Tools for a 12 kg robot arm are screwed to this plate, often and with wet hands. Its front must follow ISO 9409-1-50-7-M6: a 63 mm h8 rim, a 31.5 mm H7 recess, and seven M6 threads and a 6 mm H7 pin hole on a 50 mm circle. Behind, it sits in the arm's end: a pocket of 63.1 mm, 4 mm deep, whose floor is 11 mm behind the tool face. Through that floor come four M4 screws on a 44 mm circle, the first at 22.5° from the pin hole, and a 4 mm dowel at 157.5° on the same circle, both counted anticlockwise as one looks at the tool face. An M8 socket with a 12.4 mm hexagon stands in the centre and must stay reachable. The load's centre lies up to 150 mm ahead, and the last joint turns with up to 43 N m. 200 a year.

Threads that are used at each tool change, in the wet, would wear and corrode in bare aluminium. The plate is turned from stainless steel 303, which cuts freely, then drilled, tapped and reamed.

It is 11 mm thick and so stands 7 mm out of its pocket, which leaves the standard rim free for tools to centre on. The M6 threads go right through. The recess is 6 mm deep, and an 18 mm hole behind it clears the socket's hexagon.

The M4 threads are blind from behind, 6 mm long, and lie between the M6 threads with over 4 mm of metal. They hold at the pocket's floor, 150 + 11 = 161 mm behind the load's centre, where its 12 × 9.81 × 0.161 = 19 N m pulls the worst of them with about 430 N.

CAD program (CadQuery, mm):

```python
"""Tool flange. Z runs out along the last joint's axis, from that joint's mouth: the plate's back lies at z = 73 and the tool face at z = 84. The pin hole lies on +X."""

import math
import cadquery as cq

TOOL_FACE = 120
A7_MOUTH = 36
PITCH = {2.5: 0.45, 3: 0.5, 4: 0.7, 5: 0.8, 6: 1, 8: 1.25, 10: 1.5, 12: 1.75, 16: 2}
SLIP = 0.04

FACE_AT = TOOL_FACE - A7_MOUTH
FLANGE_D, FLANGE_RECESS, FLANGE_CIRCLE, FLANGE_PIN, FLANGE_THICKNESS = 63, 31.5, 50, 6, 11  # ISO 9409-1-50-7-M6
FLANGE_SCREWS, FLANGE_DOWEL = (4, 4, 44), (4, 157.5)  # the dowel's diameter and angle


def polar(r, angle):
    return r * math.cos(math.radians(angle)), r * math.sin(math.radians(angle))


FLANGE_BACK = FACE_AT - FLANGE_THICKNESS

back = cq.Workplane("XY", origin=(0, 0, FLANGE_BACK))
face = cq.Workplane("XY", origin=(0, 0, FACE_AT))

flange = (
    back.circle((FLANGE_D - SLIP / 2) / 2)
    .extrude(FLANGE_THICKNESS)
    .edges("%CIRCLE")
    .chamfer(0.6)
    .copyWorkplane(face)
    .pushPoints([(0, 0)])
    .cboreHole(18, FLANGE_RECESS, 6)
    .faces(">Z")
    .edges(cq.selectors.RadiusNthSelector(0))
    .chamfer(0.5)
)

# ISO 9409-1-50-7-M6: seven threads and the pin hole
flange = (
    flange.copyWorkplane(back)
    .polarArray(FLANGE_CIRCLE / 2, 45, 270, 7)
    .circle(6 / 2)
    .cutBlind(FLANGE_THICKNESS)
    .copyWorkplane(back)
    .moveTo(FLANGE_CIRCLE / 2, 0)
    .circle(FLANGE_PIN / 2)
    .cutBlind(FLANGE_THICKNESS)
)

# then the flange's own screws and dowel, from behind
# A blind thread is drilled three pitches deeper, and a blind reamed hole 1 deeper.
thread, count, screw_circle = FLANGE_SCREWS
dowel, dowel_angle = FLANGE_DOWEL
flange = (
    flange.copyWorkplane(back)
    .polarArray(screw_circle / 2, 22.5, 360, count)
    .circle(thread / 2)
    .cutBlind(6)
    .copyWorkplane(back)
    .polarArray(screw_circle / 2, 22.5, 360, count)
    .circle((thread - PITCH[thread]) / 2)
    .cutBlind(6 + 3 * PITCH[thread])
    .copyWorkplane(back)
    .moveTo(*polar(screw_circle / 2, dowel_angle))
    .circle(dowel / 2)
    .cutBlind(6)
    .copyWorkplane(back)
    .moveTo(*polar(screw_circle / 2, dowel_angle))
    .circle((dowel - 0.1) / 2)
    .cutBlind(6 + 1)
)

result = flange
```
